Behind an opening on each side of our vacuum pump's housing, a coupling turns at 1,440 rpm. Both openings need a cover that keeps fingers out and that a mechanic can remove to reach the coupling's screws.

Each opening lies in a flat, upright pad, about 68 mm wide and 89 mm high. From the pad's centre, the opening reaches 26 mm toward the motor and 12 mm toward the oil case, 30.5 mm up and 25.5 mm down. Two M3 threads, 6.5 mm deep, lie on the pad's vertical centre line, 38 mm above and below the centre. The other side of the pump is its mirror image, and I would like one part number for both.

There is no pressure or oil behind the cover. Let it bear a push of 100 N in the middle of the opening. Nothing should stand out from its face. At two a pump, that makes 6,000 a year.

A flat plate does this job. It is laser cut from 2.5 mm aluminium 5052, which needs no tool of its own and does not rust where its paint is scratched.

At 66 × 87 mm it stays about 1 mm inside the pad's edges and laps the opening by at least 7 mm, on the motor side. The two holes lie on its centre line, 76 mm apart. The plate is therefore symmetrical and fits both sides of the pump, although the openings are off centre.

The screws are countersunk, so their heads lie flush. This also sets the thickness: a countersink from 6.8 down to 3.4 mm at 90° is 1.7 mm deep and leaves 0.8 mm below it. In 1.5 mm sheet it would break through, and the head would meet the pad before it held the plate.

Taken as a strip 38 mm wide across the 38 mm opening, the plate sees 100 × 38 ÷ 4 = 950 N·mm, or 24 MPa. The corners have a 3 mm radius.

The part in FreeCAD (millimetres):

```python
"""Side cover."""

import FreeCAD as App
import Part
from FreeCAD import Vector

CLEAR = {3: 3.4, 4: 4.5, 5: 5.5, 6: 6.6, 8: 9}
PLATE_SIZE, PLATE_T, PLATE_R, PLATE_PITCH, PLATE_SINK = (66, 87), 2.5, 3, 76, 6.8

width, length = PLATE_SIZE
cover = Part.makeBox(width, length, PLATE_T, Vector(-width / 2, -length / 2, 0))
corners = [e for e in cover.Edges if e.BoundBox.ZLength > PLATE_T / 2]
cover = cover.makeFillet(PLATE_R, corners)

down = Vector(0, 0, -1)
for y in (-PLATE_PITCH / 2, PLATE_PITCH / 2):
    top = Vector(0, y, PLATE_T)
    hole = Part.makeCylinder(CLEAR[3] / 2, PLATE_T + 2, Vector(0, y, -1))
    # 90 degree countersink: as deep as its radius
    sink = Part.makeCone(PLATE_SINK / 2, 0, PLATE_SINK / 2, top, down)
    cover = cover.cut(hole).cut(sink)

result = cover
Part.show(result)
```
